This part holds the magnets of a floor sweeper and swings them 82 degrees up inside an aluminium housing to drop the scrap. It should also direct their field downward.

Take the middle of the pivot line as datum. Eight ferrite blocks, 40 x 20 x 10 mm, form a row 330 mm long. The row's centreline is 12 mm ahead of the pivots, and the pickup faces are 19.7 mm below them. The housing floor is 20.7 mm below. The bar drops back onto that floor at every release, and the blocks are brittle.

At each end a fixed 5 mm pin points inward from a shoulder 168.4 mm from the middle; its straight part is 3.5 mm long. More than 165.8 mm from the middle, stay within 16 mm of the pivot line. The roof is 31 mm above it. A lever for the pull rod will be fixed on the back.

Scrap pulls down with 70 N. Volume: 30,000 a year.

Steel does both jobs here: it carries the blocks, and it leads the flux of their upper faces round to the floor side. So the carrier is a channel of 1.5 mm mild steel, open downward, 28 mm wide and 12.5 mm high. Its legs stand 2.5 mm clear of the blocks on each side.

The front leg reaches the housing floor, 1 mm below the magnet faces, and takes the landing. The rear leg is 0.8 mm shorter, so the bar always rests on the same edge.

An ear bent up at each end turns on the fixed pin through a 5.3 mm hole, with 0.4 mm of play at each end. The ears are 9 mm wide at the bend and stay close round the pivot, inside the 16 mm limit.

At this volume a progressive die makes the whole part from strip. Bend radii are about one thickness, and a 4 mm pilot hole in the back locates the strip. It is zinc plated after the lever is welded on.

CAD program (FreeCAD, mm):

```python
"""Carrier. A steel channel, open downward, with an ear at each end that turns on a fixed pin.
x runs along the pivot line, y to the rear and z up. The origin is the middle of the top of the housing's roof,
1 mm ahead of the pivot line and 35 mm above it."""

import FreeCAD as App
import Part
from FreeCAD import Vector

HOUSING_H = 57
HOUSING_WALL = 1.3
PIVOT_Y, PIVOT_Z, PIVOT_D, PIVOT_PLAY = 1, -35, 5, 0.3  # the magnet bar swings about this line
SWEEP = 330  # length of the magnet bar
CARRIER_Y, CARRIER_W, CARRIER_H, CARRIER_T, BEND_R = -11, 28, 12.5, 1.52, 1.5
LEG_GAP = 0.8  # the front leg lands on the floor, and the rear one stays clear of it
EAR_FROM, EAR_TO, EAR_R = -10, -1, 5
PILOT_D, PILOT_X = 4, 60
FLOOR_Z = HOUSING_WALL - HOUSING_H
WEB_Z = FLOOR_Z + CARRIER_H
EAR_X = SWEEP / 2 + BEND_R
EAR = [(EAR_FROM, WEB_Z + BEND_R), (PIVOT_Y - EAR_R + 1, PIVOT_Z + EAR_R), (PIVOT_Y + EAR_R, PIVOT_Z + EAR_R),
       (PIVOT_Y + EAR_R, PIVOT_Z - EAR_R), (EAR_TO, WEB_Z + BEND_R)]
EAR_CORNER_R = 4


def upright(corners, x, z, hole_at, hole_d):
    """A flange with a hole, bent up to stand outside x from a sheet whose top face is at z."""
    y_from, y_to = corners[0][0], corners[-1][0]
    bend = Part.makePlane(CARRIER_T, y_to - y_from, Vector(x, y_from, z + BEND_R)).revolve(
        Vector(x - BEND_R, 0, z + BEND_R), Vector(0, 1, 0), 90)

    points = [Vector(x, cy, cz) for cy, cz in corners]
    flange = Part.Face(Part.makePolygon(points + points[:1])).extrude(Vector(CARRIER_T, 0, 0))
    # every corner above the bend is rounded
    rounded = [e for e in flange.Edges
               if e.BoundBox.XLength > CARRIER_T / 2 and e.CenterOfMass.z > z + BEND_R + 0.1]
    flange = flange.makeFillet(EAR_CORNER_R, rounded)
    hole = Part.makeCylinder(hole_d / 2, CARRIER_T + 2, Vector(x - 1, *hole_at), Vector(1, 0, 0))
    return flange.cut(hole).fuse(bend)


def bar(width, height, radius):
    """A bar as long as the sweep, standing on the floor, with its two long top edges rounded."""
    box = Part.makeBox(SWEEP, width, height, Vector(-SWEEP / 2, CARRIER_Y - width / 2, FLOOR_Z))
    top = [e for e in box.Edges
           if e.BoundBox.XLength > SWEEP / 2 and e.CenterOfMass.z > FLOOR_Z + height / 2]
    return box.makeFillet(radius, top)


t, r = CARRIER_T, BEND_R
channel = bar(CARRIER_W, CARRIER_H, r + t)
inside = bar(CARRIER_W - 2 * t, CARRIER_H - t, r)
leg_gap = Part.makeBox(SWEEP, CARRIER_W, LEG_GAP, Vector(-SWEEP / 2, CARRIER_Y, FLOOR_Z))

ear = upright(EAR, EAR_X, WEB_Z, (PIVOT_Y, PIVOT_Z), PIVOT_D + PIVOT_PLAY)
other_ear = ear.mirror(Vector(0, 0, 0), Vector(1, 0, 0))
pilot = Part.makeCylinder(PILOT_D / 2, HOUSING_H, Vector(PILOT_X, CARRIER_Y, FLOOR_Z))

carrier = channel.cut(inside).cut(leg_gap).fuse(ear).fuse(other_ear).cut(pilot).removeSplitter()

result = carrier
Part.show(result)
```
